This piece carries a toy's solar panel and lets a child tilt it. Measure from the pivot axis and the middle plane, with the panel level. The panel is 53 x 23 x 2.8 mm, its underside 12.2 mm up, and it slides in from the rear. Two contact pads lie under it, 5 mm behind its front edge and 7.9 mm either side of the middle. Below each, a folded contact 3.4 mm wide needs a seat 10.3 mm up, pinned from below by the point of a 2 x 6 mm screw. The case holds the pivot in two sleeves with 3.45 mm of bore 7.8 mm from the middle; from 6 mm outward, three crush ribs in each bore leave 3.2 mm between them. The sleeves' faces stand 8.45 mm apart, and faces and crush ribs must grip by friction. Tilt must end at 12° nose down, against ribs 1.25 mm behind the pivot when turned by that angle. Limbs swing past 17.7 mm from the middle. Each corner must take a 3 mm peg lengthwise, 14.6 mm from the middle and 13.3 mm up. The loaded piece weighs about 8 g. Make 100,000 a year, for dry outdoor use.

Holding the panel without glue sets the tray's shape. Four lips keep it down in a channel 23.5 mm wide and 3.3 mm high. A sprung tongue at the rear lifts it against the lips and snaps up behind it. ABS suits the tongue and the squeezed pivot.

It is one moulding. Windows under the lips and over the pivot pins let steel through from the other side, so neither needs a slide.

The stalk is 8.6 mm wide between sleeves 8.45 mm apart, and that 0.15 mm makes part of the friction. Its 3.3 mm pins reach 7.8 mm from the middle, and the crush ribs in the bores squeeze them by 0.1 mm, which makes the rest. A toe 6.5 mm long below the pivot meets the ribs at 12°.

Each contact lies in a channel on a boss that seats the screw's head, so the screw's depth is fixed and its point cannot reach the panel. The end blocks have sockets for 3 mm pegs and are 34.6 mm wide, inside the limbs' path.

The model, in CadQuery:

```python
"""Panel support."""

from math import radians, tan
import cadquery as cq

DRAFT = 0.7
WALL, RIM, RIB = 1.4, 1.2, 1.0
EDGE_R, LEAD = 0.4, 0.3  # broken edges and lead-in chamfers
END_PLAY = 0.2
GRIP = 0.04
PEG_D = 3
PEG_X = 14.6
SCREW_HEAD_D = 3.8
PILOT_D = 1.55
PIVOT_D = 3.3
PIVOT_END = 7.8
TOE_L = 6.5
TOE_T = 2.4
TOE_W = 7.6
STALK_W, STALK_T, STALK_WINDOW = 8.6, 6, 9.3
TRAY_L, TRAY_W = 56, 25.9
TRAY_LOW, TRAY_FLOOR, TRAY_TOP = 10.6, 11.7, 16
TRAY_MID = (TRAY_LOW + TRAY_TOP) / 2
SOCKET_L, SOCKET_WINDOW = 10, 4.4
LIP_YS, LIP_L, LIP_X, LIP_LOW = (-13, 11), 7.6, 8, 15
LIP_WINDOW_L, LIP_WINDOW_X = 9.8, 7.1
TONGUE_W, TONGUE_L, TONGUE_GAP = 10.7, 10.5, 1.7
CATCH_L, CATCH_H, REST_L = 1.4, 0.6, 1.5
CONTACT_X, CONTACT_Y, END_SLOT = 7.9, -23.3, 2.9
BOSS_D, BOSS_LOW = 7.7, 4.9
BOSS_CORE_D, BOSS_CORE_LOW, BOSS_NUT_D, BOSS_RECESS = 5.5, 7, 3.4, 0.3
PANEL_T = 2.8
PAD_T = 0.1
TAB_W = 3.4
TAB_T = 0.2
TAB_R = 0.4
TAB_H = 1.8
FOLD_Y = -2.1
PANEL_Z = LIP_LOW - PANEL_T
TAB_Z = PANEL_Z - PAD_T - TAB_H
SLOPE = tan(radians(DRAFT))


def cone(d_start, d_end, start, end):
    """A cone along Z."""
    return cq.Workplane(obj=cq.Solid.makeCone(
        d_start / 2, d_end / 2, abs(end - start), cq.Vector(0, 0, start), cq.Vector(0, 0, end - start)))


def boss(d, root, tip):
    """A drafted boss or cored hole along Z, d across at its tip."""
    return cone(d + 2 * SLOPE * abs(tip - root), d, root, tip)


def lead_in(d, mouth, way, size=LEAD):
    """The chamfer of a hole that runs from its mouth along way."""
    return cone(d + 2 * size, d - 2 * size, mouth, mouth + 2 * size * way)


def strip(x0, x1, y0, y1, z):
    """A rectangle between these bounds."""
    return cq.Workplane("XY", origin=((x0 + x1) / 2, (y0 + y1) / 2, z)).rect(abs(x1 - x0), abs(y1 - y0))


SOCKET_YS = (-(TRAY_L - SOCKET_L) / 2, (TRAY_L - SOCKET_L) / 2)


def socket_channels(y, length, way):
    """A left and a right length of the corner sockets' bores, open upward (way 1) or downward (way -1)."""
    width, reach = PEG_D - GRIP, TRAY_TOP - TRAY_MID + RIB
    return (
        cq.Workplane("XZ", origin=(0, y + length / 2, TRAY_MID))
        .pushPoints([(-PEG_X, way * reach / 2), (PEG_X, way * reach / 2)])
        .slot2D(reach + width, width, 90)
        .extrude(length)
    )


def lip_windows():
    """Openings through which the undersides of the lips are moulded."""
    outer = TRAY_W / 2 - RIM + LEAD / 2
    return (
        cq.Workplane("XY", origin=(0, 0, TRAY_LOW))
        .pushPoints([(way * (LIP_WINDOW_X + outer) / 2, y) for way in (-1, 1) for y in LIP_YS])
        .rect(outer - LIP_WINDOW_X, LIP_WINDOW_L)
        .extrude(LIP_LOW - TRAY_LOW, taper=DRAFT)
    )


def tab_channel(x):
    """A channel in which a tab lies on its screw boss. Behind the boss it is open downward, to let the tab in."""
    half, front = TAB_W / 2 + END_PLAY, CONTACT_Y + FOLD_Y - TAB_R - TAB_T - END_PLAY
    return strip(x - half, x + half, front, LIP_YS[0] + LIP_WINDOW_L / 4, TAB_Z).extrude(TRAY_FLOOR - TAB_Z)


def stalk(width):
    """The stalk under the tray, extruded along its pivot."""
    half = STALK_T / 2 + SLOPE * TRAY_FLOOR
    return (
        cq.Workplane("YZ", origin=(-width / 2, 0, 0))
        .moveTo(-STALK_T / 2, 0)
        .lineTo(-half, TRAY_FLOOR)
        .lineTo(half, TRAY_FLOOR)
        .lineTo(STALK_T / 2, 0)
        .threePointArc((0, -STALK_T / 2), (-STALK_T / 2, 0))
        .close()
        .extrude(width)
    )


def pin_windows():
    """Openings through which the tops of the pivot pins are moulded."""
    lean = SLOPE * TRAY_FLOOR
    return (
        cq.Workplane("XZ", origin=(0, STALK_T, 0))
        .polyline([(STALK_W / 2, 0), (STALK_WINDOW, 0), (STALK_WINDOW + lean, TRAY_FLOOR), (STALK_W / 2 - lean, TRAY_FLOOR)])
        .close()
        .extrude(2 * STALK_T)
        .intersect(stalk(2 * TRAY_W))
        .mirror("YZ", union=True)
    )


def make_panel_support():
    # Tray, drafted both ways from its middle, between two blended end blocks that hold the corner sockets
    half_h = TRAY_TOP - TRAY_MID
    tray = (
        cq.Workplane("XY", origin=(0, 0, TRAY_MID))
        .rect(TRAY_W, TRAY_L - SOCKET_L)
        .extrude(half_h, taper=DRAFT)
        .edges("|Y and >Z")
        .fillet(END_PLAY)
        .mirror("XY", (0, 0, TRAY_MID), union=True)
    )
    block = (
        cq.Workplane("XZ", origin=(0, SOCKET_L / 2, TRAY_MID))
        .slot2D(2 * PEG_X + 2 * half_h, 2 * half_h)
        .extrude(SOCKET_L)
        .edges("not |Y")
        .fillet(LEAD)
    )
    for y in SOCKET_YS:
        tray = tray.union(block.translate((0, y, 0)))
    end = (SOCKET_L - SOCKET_WINDOW) / 2 + RIB
    for y in SOCKET_YS:
        tray = tray.cut(socket_channels(y, SOCKET_WINDOW, 1))
        for way in (-1, 1):
            tray = tray.cut(socket_channels(y + way * (SOCKET_WINDOW + end) / 2, end, -1))
    inside = TRAY_W / 2 - RIM + SLOPE * (TRAY_TOP - TRAY_FLOOR)
    tray = tray.cut(
        strip(-inside, inside, RIM - TRAY_L / 2, TRAY_L, TRAY_TOP).extrude(TRAY_FLOOR - TRAY_TOP, taper=DRAFT)
    )

    # Lips that hold the panel down
    lip = (
        cq.Workplane("XY")
        .box(TRAY_W / 2 - RIB / 2 - LIP_X, LIP_L, TRAY_TOP - LIP_LOW, centered=(False, True, False))
        .edges("|Z and <X")
        .fillet(RIB)
        .faces(">Z")
        .edges()
        .filter(lambda e: e.Center().x < 2 * RIB)
        .fillet(EDGE_R)
    )
    for way in (-1, 1):
        for y in LIP_YS:
            tray = tray.union(lip.rotate((0, 0, 0), (0, 0, 1), 90 - 90 * way).translate((way * LIP_X, y, LIP_LOW)))
    tray = tray.cut(lip_windows())

    # Snap tongue: a ramped rest holds the panel up against the rear lips, and a catch stands behind it
    tray = tray.cut(
        cq.Workplane("XY", origin=(0, 0, TRAY_LOW))
        .pushPoints([(way * (TONGUE_W + TONGUE_GAP) / 2, TRAY_L / 2) for way in (-1, 1)])
        .slot2D(2 * TONGUE_L, TONGUE_GAP, 90)
        .extrude(TRAY_FLOOR - TRAY_LOW)
    )
    rest = PANEL_Z - TRAY_FLOOR
    tray = tray.union(
        cq.Workplane("YZ", origin=(-TONGUE_W / 2, TRAY_L / 2 - CATCH_L, TRAY_FLOOR))
        .polyline([(-2 * REST_L, 0), (CATCH_L, 0), (LEAD, rest + CATCH_H), (0, rest + CATCH_H), (0, rest), (-REST_L, rest)])
        .close()
        .extrude(TONGUE_W)
    )

    # Slots in the front wall, and the bosses of the contact screws. A screw's head seats on its boss, and its point pins the tab
    for way in (-1, 1):
        x = way * CONTACT_X
        at = (x, CONTACT_Y, 0)
        end_slot = strip(x - END_SLOT / 2, x + END_SLOT / 2, -TRAY_L, CONTACT_Y, TRAY_TOP).extrude(TRAY_FLOOR - TRAY_TOP, taper=DRAFT)
        outside = boss(BOSS_D - 2 * SLOPE * (TRAY_LOW - BOSS_LOW), TRAY_LOW, BOSS_LOW).edges("<Z").fillet(LEAD)
        recess = cq.Workplane("XY", origin=(0, 0, BOSS_LOW)).circle(SCREW_HEAD_D / 2 + LEAD).extrude(BOSS_RECESS)
        tray = (
            tray.cut(end_slot)
            .union(outside.translate(at))
            .cut(boss(BOSS_CORE_D, TRAY_FLOOR, BOSS_CORE_LOW).translate(at))
            .union(boss(BOSS_NUT_D, BOSS_CORE_LOW, TAB_Z).translate(at))
            .cut(boss(PILOT_D, BOSS_LOW, TAB_Z).translate(at))
            .cut(recess.translate(at))
            .cut(lead_in(PILOT_D, BOSS_LOW + BOSS_RECESS, 1).translate(at))
            .cut(tab_channel(x))
        )

    # Hollow stalk with the pivot pins and the toe
    toe_x, toe_y = TOE_W / 2 + SLOPE * TOE_L, TOE_T / 2 + SLOPE * TOE_L
    toe = strip(-toe_x, toe_x, -toe_y, toe_y, 0).extrude(-TOE_L, taper=DRAFT)
    pivot = (
        cq.Workplane("YZ", origin=(-PIVOT_END, 0, 0))
        .circle(PIVOT_D / 2)
        .extrude(2 * PIVOT_END)
        .edges("<X or >X")
        .chamfer(LEAD)
    )
    hollow = (
        cq.Workplane("XY", origin=(0, 0, TRAY_FLOOR))
        .sketch()
        .rect(STALK_W - 2 * WALL, STALK_T - 2 * RIM)
        .vertices()
        .fillet(RIM / 2)
        .finalize()
        .extrude(-TRAY_FLOOR - RIB, taper=DRAFT)
    )
    return tray.union(stalk(STALK_W)).union(toe).cut(pin_windows()).union(pivot).cut(hollow)


result = make_panel_support()
```
